We need the front skin of a pool cleaner's head. The owner also lifts the head by it: allow 90 N upward at about y −100. Datum: centre, floor z 0, front towards −y.

It is held by two 3.5 mm screws in chassis posts at (±63, −56), top z 75. Two bare rests stand behind them at (±63, −26), top z 75.3.

Seen from the front, the shoulder covers' edges run through (±62, 57), (±85, 81), (±108, 111), (±115, 124), (±115, 131) and (±107, 146). Above lies the lid; its edge in plan runs from (0, −73) through (±52, −68) to (±108, −49). Below z 57 the cover goes on as a nose, between two shrouds whose edges run, seen from the front, through (±33, 22) and (±47, 43), and ahead of the deck and the inlet, which end there at y −64 and −65. A latch 36 mm wide swings in the middle; when pressed, its button dips to z 120 at y −95. A curved badge 1.2 mm thick, with two 2.8 mm pegs at x ±22, z 84, is glued on. It lies in the sun and in chlorinated water. 100,000 a year.

The lift decides how this cover is held. Ninety newtons at y −100 act 44 mm ahead of the screws and would tear two short tabs upward. So each tab is a channel that runs on to the rest 30 mm behind its screw. Its heel presses down there, 90 × 44/30 = 132 N for the pair, and each screw holds about 111 N.

Fingers go into a scoop 180 mm wide under the latch. Its floor leans back, so it is about 13 mm deep under the upper edge, where the hand pulls.

I mould it in ASA, which stands the sun, with a 3 mm skin. The scoop, the badge recess, the eight ribs on the nose and seven louvres on each side are drawn forward. The louvres run out into the side edges and need no slides. The two screw holes stand upright in their tabs, across the draw, so each takes a small slide from below. A notch gives the latch room to swing. The button's tip dips lower than the notch, but in front of the scoop's floor, which lies at about y −91 there.

CAD program (FreeCAD, mm):

```python
"""Front cover."""

import math

import FreeCAD as App
import Part
from FreeCAD import Vector

WALL, SKIN = 2.5, 3  # of the inner housings; of the deck and all covers
DRAFT, RIB_DRAFT = 1, 0.6
SEAM, SEAM_LEAN = 0.4, 0.7  # gap between two covers; what draft adds to the front one
SCREW_CLEAR = 3.9
HULL = [  # x, reach to the front, reach to the rear, top, fullness of the arch
    (0, 112, 98, 156, 3),
    (35, 108.5, 96, 155, 3),
    (70, 100, 92, 153, 3),
    (105, 90, 87, 151, 3),
    (140, 81, 84, 148.5, 2.8),
    (175, 76, 83, 145.5, 2.4),
    (210, 72, 83, 141, 2.1),
]
HULL_BASE = 50
NOSE_PROUD, NOSE_TOP, NOSE_DEPTH, NOSE_FULLNESS, NOSE_BACK, NOSE_FLARE = 2.5, 70, 55, 2.2, 66, 5
NOSE = [(0, 66), (58.5, 71.5), (45, 50), (35, 34), (26, 8), (0, 8)]  # right half, seen from the front
NOSE_RIBS, NOSE_RIB_PITCH, NOSE_RIB_TOP, NOSE_RIB_WIDTH, NOSE_RIB_HEIGHT = 8, 8.4, 47, 3, 1.2
NOSE_RIB_CLOSING = 0.72  # share of the pitch that is left at the foot
COVER_FOOT = 57
LOWER_SEAM = [(62, COVER_FOOT), (85, 81, 150), (108, 111, 80), (115, 124), (115.4, 127.5)]  # between front cover and shoulder
UPPER_SEAM = [LOWER_SEAM[-1], (115, 131), (107, 146), (107, 165)]
LID_EDGE = [(0, -73), (52, -71, 220), (108, -49), (141, -30, 3), (138, 8, 60), (127, 31, 6), (92, 40), (50, 43, 20), (32, 66, 25), (0, 66)]
LID_SWING_GAP = 3  # behind the lid
GRIP = [(0, 107), (40, 108, 200), (82, 111, 3), (90, 133, 3), (40, 130.5, 200), (0, 129.5)]  # the scoop under the latch
GRIP_DEPTH, GRIP_SLOPE = 1.5, 0.5
BADGE = [(0, 70), (31, 71, 3), (44, 97, 1.5), (0, 96)]
BADGE_DEPTH = 1.4
BADGE_PEG_X = 22
BADGE_PEG_Z = 84
BADGE_PEG_D = 3
LOUVRES, LOUVRE_FIRST, LOUVRE_STEP, LOUVRE_HEIGHT = 7, (69, 74), (5.2, 9.5), 4
LATCH_HALF, LATCH_NOTCH_Z = 18, 123
TAB_Z = 75
TAB_WIDTH = 14
TAB_FLOOR = 2.2
TAB_WALL = 1.9
FRONT_POST = (63, -56)
FRONT_TAB_HEIGHT = 13
TAB_HEEL = 30
TOP = App.Placement()  # heights on it run along +z
FRONT = App.Placement(Vector(0, 0, 0), App.Rotation(Vector(1, 0, 0), 90))  # heights on it run along -y


def outline(points, plane, at=0.0, grow=0.0):
    """A closed wire through points (u, v) or (u, v, corner radius), grown outward by grow."""
    corners = [Vector(p[0], p[1], at) for p in points]
    hand = math.copysign(1, sum(a.x * b.y - a.y * b.x for a, b in zip(corners, corners[1:] + corners[:1])))
    marks = []
    for k, corner in enumerate(corners):
        into = (corner - corners[k - 1]).normalize()
        out = (corners[(k + 1) % len(corners)] - corner).normalize()
        turn = math.atan2(into.cross(out).z, into.dot(out))
        along = into + out
        outward = Vector(along.y, -along.x, 0).normalize() * hand
        tip = corner + outward * (grow / math.cos(turn / 2))
        if len(points[k]) < 3 or abs(turn) < 1e-4:
            marks.append([plane.multVec(tip)])
            continue
        convex = math.copysign(1, turn * hand)
        radius = max(points[k][2] + grow * convex, 0.3)
        run = radius * math.tan(abs(turn) / 2)
        middle = tip - outward * (convex * radius * (1 / math.cos(turn / 2) - 1))
        marks.append([plane.multVec(p) for p in (tip - into * run, middle, tip + out * run)])
    edges = []
    for mark, following in zip(marks, marks[1:] + marks[:1]):
        if len(mark) > 1:
            edges.append(Part.Arc(*mark).toShape())
        edges.append(Part.LineSegment(mark[-1], following[0]).toShape())
    return Part.Wire(edges)


def both(half):
    """A whole outline from its right half, whose ends lie on the middle line."""
    ends = [[p] if abs(p[1] - q[1]) > 1e-6 else [] for p, q in ((half[0], half[1]), (half[-1], half[-2]))]
    return ends[0] + half[1:-1] + ends[1] + [(-p[0], *p[1:]) for p in half[-2:0:-1]]


def box(u0, u1, v0, v1):
    return [(u0, v0), (u1, v0), (u1, v1), (u0, v1)]


def prism(points, start, end, draft=DRAFT, grow=0.0, plane=FRONT):
    """An outline extruded from start to end; it narrows on the way by draft."""
    foot = outline(points, plane, start, grow)
    if draft:
        head = outline(points, plane, end, grow - abs(end - start) * math.tan(math.radians(draft)))
        return Part.makeLoft([foot, head], True, True)
    return Part.Face(foot).extrude(plane.Rotation.multVec(Vector(0, 0, end - start)))


def paired(shape):
    return [shape, shape.mirror(Vector(0, 0, 0), Vector(1, 0, 0))]


def quarter(reach, height, fullness, count):
    """Points at even steps on a quarter of a superellipse, from its side to its crown."""
    fine = []
    for k in range(401):
        t = k * math.pi / 800
        across = reach * max(math.cos(t), 0) ** (2 / fullness) if k < 400 else 0
        fine.append(Vector(across, height * math.sin(t) ** (2 / fullness), 0))
    run = [0]
    for a, b in zip(fine, fine[1:]):
        run.append(run[-1] + (b - a).Length)
    points = []
    i = 0
    for k in range(count):
        s = run[-1] * k / count
        while run[i + 1] <= s:
            i += 1
        points.append(fine[i] + (fine[i + 1] - fine[i]) * ((s - run[i]) / (run[i + 1] - run[i])))
    return points + [fine[-1]]


def lofted(section):
    """A smooth body through one arched section for each row of the hull."""
    wires = []
    for x, *sizes in [(-r[0], *r[1:]) for r in HULL[:0:-1]] + HULL:
        points = [Vector(x, y, z) for y, z in section(*sizes)]
        arch = Part.BSplineCurve()
        arch.interpolate(Points=points, Parameters=[float(k) for k in range(len(points))])
        wires.append(Part.Wire([arch.toShape(), Part.LineSegment(points[-1], points[0]).toShape()]))
    return Part.makeLoft(wires, True, False, False, 8)


def hull(depth=0.0, scoop=False):
    """The hull, depth under its skin; or leaning back as the floor of the grip."""

    def section(front, rear, top, fullness):
        lean, high = math.tan(math.radians(DRAFT)), top - HULL_BASE - depth
        ahead = [(-p.x * (1 - lean * p.y / (front - depth)), HULL_BASE + p.y) for p in quarter(front - depth, high, fullness, 9)]
        behind = [(p.x * (1 - lean * p.y / (rear - depth)), HULL_BASE + p.y) for p in quarter(rear - depth, high, fullness, 9)]
        points = ahead + behind[-2::-1]
        if scoop:
            return [(y + GRIP_DEPTH + GRIP_SLOPE * (z - GRIP[0][1]), z) for y, z in points]
        return points

    return lofted(section)


def belly(depth=0.0):
    """The body under the hull, from which the nose is cut."""

    def section(front, rear, top, fullness):
        ahead, behind = [quarter(reach + NOSE_PROUD - NOSE_DEPTH - depth, NOSE_DEPTH - depth, NOSE_FULLNESS, 7) for reach in (front, rear)]
        floor = [(NOSE_DEPTH * k / 4, NOSE_TOP - NOSE_DEPTH + depth) for k in range(-3, 4)]
        return [(-NOSE_DEPTH - p.x, NOSE_TOP - p.y) for p in ahead] + floor + [(NOSE_DEPTH + p.x, NOSE_TOP - p.y) for p in behind[::-1]]

    return lofted(section)


def through(points, grow=0.0, draft=0):
    """An outline, seen from the front, carried through the front of the hull."""
    return prism(points, 125, 20, draft, grow)


def lid_opening():
    edge = [(x, y + LID_SWING_GAP * (y > 0), *corner) for x, y, *corner in LID_EDGE]
    return prism(both(edge), 125, 200, -DRAFT, plane=TOP)


def cover_body(depth=0.0):
    """The solid behind the skin of the front cover."""
    inside = 5 if depth > 0 else 0
    upper = hull(depth).common(prism(box(-130 - inside, 130 + inside, COVER_FOOT, 170), 125, 25 - inside,
        -RIB_DRAFT if depth > 0 else 0))
    nose = belly(depth).common(prism(both(NOSE), NOSE_BACK - inside, 120, NOSE_FLARE,
        inside * math.tan(math.radians(NOSE_FLARE)) - depth))
    grip = prism(both(GRIP), 112, 50, DRAFT, depth).cut(hull(depth, scoop=True))
    return upper.fuse(nose).cut(grip)


def nose_ribs():
    spots = [NOSE_RIB_PITCH * (k - (NOSE_RIBS - 1) / 2) for k in range(NOSE_RIBS)]
    half, foot = NOSE_RIB_WIDTH / 2, NOSE_TOP - NOSE_DEPTH + 0.3
    outside, core = belly(-NOSE_RIB_HEIGHT), belly(WALL / 2)
    ribs = []
    for x in spots:
        strip = [(x * NOSE_RIB_CLOSING - half, foot), (x * NOSE_RIB_CLOSING + half, foot), (x + half, NOSE_RIB_TOP, 1), (x - half, NOSE_RIB_TOP, 1)]
        ribs.append(prism(strip, NOSE_BACK, 115, RIB_DRAFT).common(outside).cut(core))
    return ribs


def cover_tabs(post, height, heel):
    """Two channels that reach in over the chassis' posts, each with a screw hole."""
    x, y = post
    tail, half, inner = heel + 4, TAB_WIDTH / 2, TAB_WIDTH / 2 - TAB_WALL
    channel = [(-half, 0), (half, 0), (half, height), (inner, height), (inner, TAB_FLOOR), (-inner, TAB_FLOOR), (-inner, height), (-half, height)]
    tab = prism([(x + u, TAB_Z + v) for u, v in channel], -y - tail, 108, -RIB_DRAFT, -tail * math.tan(math.radians(RIB_DRAFT)))
    hole = Part.makeCylinder(SCREW_CLEAR / 2, 8, Vector(x, y, TAB_Z - 3))
    return paired(tab.common(hull(WALL / 2)).cut(hole))


cover = cover_body().cut(cover_body(SKIN))
cover = cover.common(through(both([(0, 0), (LOWER_SEAM[0][0], 0), *LOWER_SEAM, *UPPER_SEAM[1:], (0, 165)]), -SEAM / 2 - SEAM_LEAN, -RIB_DRAFT))
cover = cover.cut(lid_opening())
cover = cover.cut(through(box(-LATCH_HALF - 0.5, LATCH_HALF + 0.5, LATCH_NOTCH_Z, 170), 0.8, RIB_DRAFT))
for k in range(LOUVRES):
    x, z = [first + k * step for first, step in zip(LOUVRE_FIRST, LOUVRE_STEP)]
    louvre = prism([(x, z - LOUVRE_HEIGHT / 2, 1), (130, z - LOUVRE_HEIGHT / 2), (130, z + LOUVRE_HEIGHT / 2),
        (x + 2, z + LOUVRE_HEIGHT / 2, 1)], 105, 50, RIB_DRAFT)
    cover = cover.cut(paired(louvre))
cover = cover.cut(through(both(BADGE)).cut(hull(BADGE_DEPTH)))
cover = cover.cut(paired(Part.makeCylinder(BADGE_PEG_D / 2, 20, Vector(BADGE_PEG_X, -95, BADGE_PEG_Z), Vector(0, -1, 0))))
cover = cover.multiFuse(nose_ribs() + cover_tabs(FRONT_POST, FRONT_TAB_HEIGHT, TAB_HEEL))

result = cover.removeSplitter()
Part.show(result)
```
